A robot's motor cable and its tool's supply hose enter the base through this removable plate, which closes a window 230 wide and 216 high in a sheet-steel box. From the window's centre, the box has M5 threads at 0 and ±126 across and 0 and ±119 up, except at the centre itself, under a rubber gasket squeezed to 1.2. The plate carries a heavy-duty socket that needs a 112 x 38 cutout and four M4 threads at 130 x 32, a gland for a 42 mm conduit held by two M6 screws 70 apart, and an M6 earth connection with good metallic contact; coolant splashes the outside, and 1,500 are needed a year.

Sheet steel of 3 mm is cut by laser in one pass, with the socket's cutout and the plain holes. The plate measures 272 by 258, so it overlaps the window by 21 all round and gives the gasket a full land under the eight screws.

The socket sits low on one side and the conduit high on the other. That leaves 78 between their flanges, enough to plug in the cabinet's cable without moving the hose. The earth point lies above the socket, clear of both.

Three millimetres hold only three turns of an M6 thread, so the gland's screws and the socket's go into self-clinching nuts, and soft DC01 takes these well. The earth hole is tapped, and a nut locks its screw.

The plate is tumbled and zinc-plated rather than painted, because the earth connection needs bare metal.

The model, in FreeCAD:

```python
"""Connector plate."""

import FreeCAD as App
import Part
from FreeCAD import Vector


def grid(us, vs):
    return [(u, v) for u in us for v in vs]


def both(size):
    return -size, size


CONDUIT_D = 42
GLAND_SPOTS = grid(both(35), [0])
BOX_SHEET = 3
PLATE_OUTLINE = (-136, 136, -129, 129, 8)
PLATE_SPOTS = [spot for spot in grid((-126, 0, 126), (-119, 0, 119)) if any(spot)]
SOCKET_SPOT, SOCKET_CUTOUT, SOCKET_SPOTS = (-45, -55), (-56, 56, -19, 19, 2), grid(both(65), both(16))  # heavy-duty housing 24 B
EARTH_SPOT, HOSE_SPOT = (-90, 20), (70, 70)


def pad(outline, z0, z1, origin=(0, 0)):
    """A block with rounded upright edges; its outline is (u0, u1, v0, v1, radius) about the origin."""
    u0, u1, v0, v1, radius = outline
    block = Part.makeBox(u1 - u0, v1 - v0, z1 - z0, Vector(origin[0] + u0, origin[1] + v0, z0))
    upright = [e for e in block.Edges if e.BoundBox.ZLength > (z1 - z0) / 2]
    return block.makeFillet(radius, upright)


def drill(origin, spots, d):
    """Cutters for through holes at spots about the origin."""
    return [Part.makeCylinder(d / 2, BOX_SHEET + 2, Vector(origin[0] + u, origin[1] + v, -1)) for u, v in spots]


CLINCH = {4: (5.4, 7.9, 2), 5: (6.4, 8.7, 2), 6: (8.7, 11, 4)}  # self-clinching nuts: hole, body, height
# origin, spots, diameter
PLATE_HOLES = {"screws": ((0, 0), PLATE_SPOTS, 5.5),
               "hose": ((0, 0), [HOSE_SPOT], CONDUIT_D + 2),
               "socket": (SOCKET_SPOT, SOCKET_SPOTS, CLINCH[4][0]),
               "gland": (HOSE_SPOT, GLAND_SPOTS, CLINCH[6][0]),
               "earth": ((0, 0), [EARTH_SPOT], 6)}

plate = pad(PLATE_OUTLINE, 0, BOX_SHEET)
plate = plate.cut(pad(SOCKET_CUTOUT, -1, BOX_SHEET + 1, SOCKET_SPOT))
for holes in PLATE_HOLES.values():
    plate = plate.cut(drill(*holes))

result = plate
Part.show(result)
```
